A removable front is needed for a robot's cast trunk. Behind it sit two computers of 45 W with fans, at x = ±48, z = 336, and a fused power board, bare and on a bus of 48 V and 60 A, at z = 238. The datum is the waist's centre, y back, z up. The trunk's opening, measured at y = −120, runs from z = 138, where it is about 208 mm wide, to about 285 mm wide near z = 385, and closes to 96 mm at z = 490; it flares toward the front. The panel must continue the trunk's outer surface, whose centreline lies at y = −148 at z = 160, −164 at z = 260 and −178 from z = 370 to 410. Four lugs inside have their faces at y = −114, with M4 threads at x = ±90, z = 158 and x = ±92, z = 446. It bears handling only. Two a year.

The panel is a large curved skin that comes off for service, and heat must get out through it. Sintered PA12 gives the curve and the inner bosses in one piece; two a year leave no case for a mould.

The skin is nominally 2.5 mm thick and stays 0.6 mm clear of the opening's edge. That edge flares, so the panel meets the trunk's wall squarely.

Four large windows lie in pairs beside the middle. The upper pair is in front of the computers, for their fans' air; the lower pair is in front of the power board. A slot 104 mm wide lies above them. Left open, the windows would let a hand through, and a tool or a ring that bridges the power board's 48 V can burn whoever holds or wears it. All five openings therefore have a grille, printed in one with the skin: level bars 2.5 mm wide, gaps of 2.5 mm and a cross rib of 2.5 mm about every 25 mm. Gaps of 5 mm would stop a finger, but not a long 3 mm key like the one for the panel's own screws. Without the ribs, the longest bars, of 104 mm, would give way to a finger. The grille leaves about 45% of the area to the air, some 7200 mm² in the upper pair. The computers' 90 W, at a rise of 10 K, need 7.5 litres of air a second, which pass there at about 1 m/s and hardly load the fans.

The lugs sit well behind the surface. Sunk bosses of 14 mm reach back to them, and each M4 screw clamps a 4 mm floor at the bottom of an 8 mm bore. The screws thus press plastic straight onto metal and don't pull the skin inward. A shallow groove marks the lower centreline.

The model, in CadQuery:

```python
"""Chest panel."""

import math
import cadquery as cq

SKIN = 2.5  # of the printed covers
SIDES = (1, -1)

TORSO_TOP = 514
TORSO_ROWS = [(102, 138, -142, 118, 3.4), (160, 142, -148, 128, 3.4), (260, 154, -164, 150, 3.2), (370, 166, -178, 174, 3),
              (410, 167, -178, 176, 2.9), (TORSO_TOP - 1, 164, -172, 170, 2.9)]
CHEST_SCREWS, CHEST_Y = [(s * x, z) for s in SIDES for x, z in ((90, 158), (92, 446))], -114


def outline_at(z, w, front, back, n, mid):
    """The outline at height z: w to each side at depth mid, front to back deep. n: 2 an ellipse, 6 nearly square."""
    edges = []
    for deep in (back - mid, front - mid):
        turns = [k * math.pi / 400 for k in range(401)]
        rise = [abs(math.sin(t)) ** (2 / n) if 0 < k < 400 else 0 for k, t in enumerate(turns)]
        fine = [cq.Vector(w * math.copysign(abs(math.cos(t)) ** (2 / n), math.cos(t)), mid + deep * r, z) for t, r in zip(turns, rise)]
        run = [0]
        for a, b in zip(fine, fine[1:]):
            run.append(run[-1] + (b - a).Length)
        points = [fine[0]]
        for k in range(1, 12):
            s = run[-1] * k / 12
            i = sum(r <= s for r in run) - 1
            points.append(fine[i] + (fine[i + 1] - fine[i]) * ((s - run[i]) / (run[i + 1] - run[i])))
        points.append(fine[-1])
        ways = [cq.Vector(0, way * deep, 0).normalized() * (run[-1] / 12) for way in (1, -1)]
        edges.append(cq.Edge.makeSpline(points, tangents=ways, parameters=list(range(13)), scale=False))
    return cq.Wire.assembleEdges(edges)


def rounded(row, depth, how):
    """Rows that close the end row over depth: a "dome", or "flat" with an edge of that radius."""
    z, w, front, back, n, mid = row
    out = []
    for f in (0.12, 0.2, 0.3, 0.4, 0.5, 0.6, 0.7, 0.8, 0.87, 0.93, 0.97, 0.99, 1):
        size = f if how == "dome" else 1
        edge = abs(depth) * (1 - f) if how == "flat" else 0
        out.append((z + depth * (1 - math.sqrt(1 - f * f)), w * size - edge, mid + (front - mid) * size + edge, mid + (back - mid) * size - edge, n, mid))
    return out


def even(rows):
    """Rows at even steps, on curves that pass through the given ones and never overshoot them: a loft through uneven sections bulges."""
    steps = [math.hypot(b[0] - a[0], max(abs(v - u) for u, v in zip(a[1:4], b[1:4]))) for a, b in zip(rows, rows[1:])]
    rates = [[(v - u) / h for u, v in zip(a, b)] for a, b, h in zip(rows, rows[1:], steps)]
    slopes = [rates[0], *([2 * p * q / (p + q) if p * q > 0 else 0 for p, q in zip(a, b)] for a, b in zip(rates, rates[1:])), rates[-1]]
    out, count = [], min(max(round(sum(steps) / 15), 20), 40)
    for i in range(count):
        s, k = i * sum(steps) / (count - 1), 0
        while k < len(steps) - 1 and s > steps[k]:
            s, k = s - steps[k], k + 1
        t, h = s / steps[k], steps[k]
        out.append([(1 + 2 * t) * (1 - t) ** 2 * a + t * (1 - t) ** 2 * h * p + t * t * (3 - 2 * t) * b + t * t * (t - 1) * h * q
                    for a, b, p, q in zip(rows[k], rows[k + 1], slopes[k], slopes[k + 1])])
    return out


def torso_body(wall=0.0):
    """The smooth torso, or with wall the room inside it."""
    rows = [(*r, (r[2] + r[3]) / 2) for r in TORSO_ROWS]
    if wall:
        def slope(k, i):
            a, b = rows[max(k - 1, 0)], rows[min(k + 1, len(rows) - 1)]
            return (b[i] - a[i]) / (b[0] - a[0])

        rows = [(r[0], *(r[i] + way * wall * math.hypot(1, slope(k, i)) for i, way in ((1, -1), (2, 1), (3, -1))), *r[4:]) for k, r in enumerate(rows)]
    bottom = (rows[0][0] + wall, *rows[0][1:])
    top = (rows[-1][0] - wall, *rows[-1][1:])
    rows = rounded(bottom, 22, "flat") + rows[1:-1] + rounded(top, wall - 68, "dome")[::-1]
    return cq.Workplane(obj=cq.Solid.makeLoft([outline_at(*row) for row in even(rows)]))


def outline(*corners, y=0):
    """A front view's wire at y, through corners (x, z, radius)."""
    points = [cq.Vector(x, y, z) for x, z, _ in corners]
    bends = []
    for k, (p, (_, _, r)) in enumerate(zip(points, corners)):
        a, b = (points[k - 1] - p).normalized(), (points[(k + 1) % len(points)] - p).normalized()
        half = a.getAngle(b) / 2
        bends.append((p + a * (r / math.tan(half)), p + (a + b).normalized() * (r / math.sin(half) - r), p + b * (r / math.tan(half))))
    edges = []
    for (a, m, b), following in zip(bends, bends[1:] + bends[:1]):
        edges.append(cq.Edge.makeThreePointArc(a, m, b))
        if (following[0] - b).Length > 1e-6:
            edges.append(cq.Edge.makeLine(b, following[0]))
    return cq.Wire.assembleEdges(edges)


def chest_opening():
    """Flares toward the front, so that it meets the torso's wall squarely."""
    sections = []
    for t in (-40, 65):
        half = [(104, 138, 26), (147 + 0.4 * t, 385, 160), (124 + 0.4 * t, 460 + 0.7 * t, 55), (48, 490 + t, 90)]
        sections.append(outline(*half, *((-x, z, r) for x, z, r in reversed(half)), y=-120 - t))
    return cq.Workplane(obj=cq.Solid.makeLoft(sections, True))


def rods(d, start, end):
    """Rods at the chest screws, from start to end forward of CHEST_Y."""
    return cq.Workplane("XZ", origin=(0, CHEST_Y - start, 0)).pushPoints(CHEST_SCREWS).circle(d / 2).extrude(end - start)


upper = [(29, 390, 20), (74, 412, 26), (120, 376, 22), (116, 334, 26), (29, 274, 13)]
lower = [(28, 246, 16), (116, 294, 12), (76, 156, 17), (28, 156, 19)]
slot = [(-52, 424, 7), (52, 424, 7), (52, 446, 7), (-52, 446, 7)]

seam = cq.Workplane(origin=(0, -160, 210)).box(1, 120, 180).cut(torso_body(0.5))

# the windows and the slot, less the ribs and bars of their grilles
windows = [outline(*((s * x, z, r) for x, z, r in window), y=-60) for window in (upper, lower) for s in SIDES]
windows.append(outline(*slot, y=-60))
ribs = (
    cq.Workplane("XZ", origin=(0, -50, 0))
    .pushPoints([(s * x, 300) for x in range(12, 113, 25) for s in SIDES])
    .rect(2.5, 300)
    .extrude(180)
)
bars = (
    cq.Workplane("XZ", origin=(0, -50, 0))
    .pushPoints([(0, z + 1.75) for z in range(155, 450, 5)])
    .rect(260, 2.5)  # gaps of 2.5 keep out a 3 mm key
    .extrude(180)
)
vents = cq.Workplane("XZ", origin=(0, -60, 0)).newObject(windows).toPending().extrude(160).cut(ribs).cut(bars)

# sunk bosses from the panel to the lugs
bosses = rods(14, 0, 90).intersect(torso_body(SKIN / 2))

panel = (
    torso_body()
    .cut(torso_body(SKIN))
    .intersect(chest_opening())
    .cut(seam)
    .union(bosses)
    .cut(rods(4.5, -1, 5))
    .cut(rods(8, 4, 100))
    .cut(vents)
)

result = panel
```
